A robot's upper arm joins two servos with crossed axes 74 mm apart, and two of these parts, 1,200 a year, meet halfway, a quarter turn apart, with one shifted 10 mm along its own length, outward on either arm. From its servo's output, each holds a case 20 mm wide, 40 mm between faces and ending at 30.5 mm; M2 threads lie at 20.5 mm, 7.5 mm either side of the centreline, and at 27.5 mm on it in the output face, and at 27.5 mm, 7.5 mm either side, in the opposite face. A cover on the output face stands 1.5 mm proud as far as 16.8 mm, and the joint holds 0.5 N m in use and 2.9 N m at a stall.

Both servos need the same grip, so one folded channel does for either, in either arm. It is 1.5 mm 5052-H32, laser cut, with 40.2 mm between the flanges so that it slips over the 40 mm case.

The back is 37 mm from the output, half the distance between axes. That leaves 5 mm behind the case, where the joining bolts' ends stand. The flanges stop 17.5 mm from the output, clear of the cover, and both have the full set of holes, so the channel fits either way round.

Eight holes at 10 mm pitch in the base give the outward shift: moving one channel by a single pitch lines up four bolts.

In the shifted channel the bolts lie close to one flange, which may take nearly all the torque. Holding 0.5 N m then gives 3 × 500 / (13.4 × 1.5²) = 50 MPa across the three end holes. A stall gives 289, far over the 111 at yield, by a sum that leaves out the stiffness of the screwed-in case. That needs a stall test.

The model, in build123d:

```python
"""Arm channel. Grips the far end of a servo; two are bolted back to back, crosswise.
The back's outer face lies on z = 0 and the flanges fold up; the servo's output axis runs along x at z = 37."""

from math import cos, radians, sin, tan
from build123d import *

T = 1.5
SETBACK = 2 * T  # from a square corner to the start of its bend
M2_CLEAR = 2.2
SERVO_W, SERVO_H = 20, 40
FACE = SERVO_H / 2
HOLE_Y, HOLE_BACK, HOLE_IDLER, HOLE_MID, HOLE_END = 7.5, -7.5, 12, 20.5, 27.5
MID_PAIR, END_PAIR, BACK_PAIR, IDLER_PAIR = ([(x, HOLE_Y), (x, -HOLE_Y)] for x in (HOLE_MID, HOLE_END, HOLE_BACK, HOLE_IDLER))
HORN_SIDE = [*MID_PAIR, (HOLE_END, 0)]
KEYHOLE_END = 17.5
CHANNEL_REACH, CHANNEL_GRID = 37, 10  # from a servo's output to the back of its channel; the bolts' pitch and the elbow's offset
CHANNEL_PLAY = 0.2  # a channel is so much wider inside than its servo


def setback(angle=90, t=T):
    return 2 * t * tan(radians(angle / 2))


def fold(x, y, heading, width, angle=90, t=T):
    """Adds a bend whose outer corner is at (x, y) and faces heading. Gives the flange's outer plane, with y up the flange from that corner."""
    out, up, a = Vector(cos(radians(heading)), sin(radians(heading))), Vector(0, 0, 1), radians(angle)
    along, start = out.cross(up), Vector(x, y) - out * setback(angle, t)
    with BuildSketch(Plane(start + up * (t / 2), x_dir=along, z_dir=out)) as section:
        Rectangle(width, t)
    revolve(section.sketch, Axis(start + up * (2 * t), along), angle)
    return Plane((x, y, 0), x_dir=along, z_dir=up * cos(a) - out * sin(a))


def holes(points, d=M2_CLEAR):
    with Locations(*points):
        Circle(d / 2, mode=Mode.SUBTRACT)


def panel(x0, x1, y0, y1, r=0, mode=Mode.ADD):
    with Locations(((x0 + x1) / 2, (y0 + y1) / 2)):
        RectangleRounded(x1 - x0, y1 - y0, r, mode=mode) if r else Rectangle(x1 - x0, y1 - y0, mode=mode)


def flange(width, height, r=2, angle=90):
    """A plain flange with its two free corners rounded."""
    with BuildSketch() as shape:
        panel(-width / 2, width / 2, setback(angle), height)
        fillet(shape.vertices().group_by(Axis.Y)[-1], r)
    add(shape.sketch)


def servo_holes(at, pattern):
    with Locations(at):
        holes(pattern)


CHANNEL_FACE = FACE + CHANNEL_PLAY / 2 + T

with BuildPart() as channel:
    with BuildSketch():
        Rectangle(2 * (CHANNEL_FACE - SETBACK), SERVO_W)
        with GridLocations(CHANNEL_GRID, CHANNEL_GRID, 4, 2):
            Circle(M2_CLEAR / 2, mode=Mode.SUBTRACT)
    extrude(amount=T)
    with BuildSketch(fold(CHANNEL_FACE, 0, 0, SERVO_W), fold(-CHANNEL_FACE, 0, 180, SERVO_W)):
        flange(SERVO_W, CHANNEL_REACH - KEYHOLE_END)
        servo_holes(Pos(0, CHANNEL_REACH) * Rot(0, 0, -90), HORN_SIDE + END_PAIR)
    extrude(amount=T)

result = channel.part
```
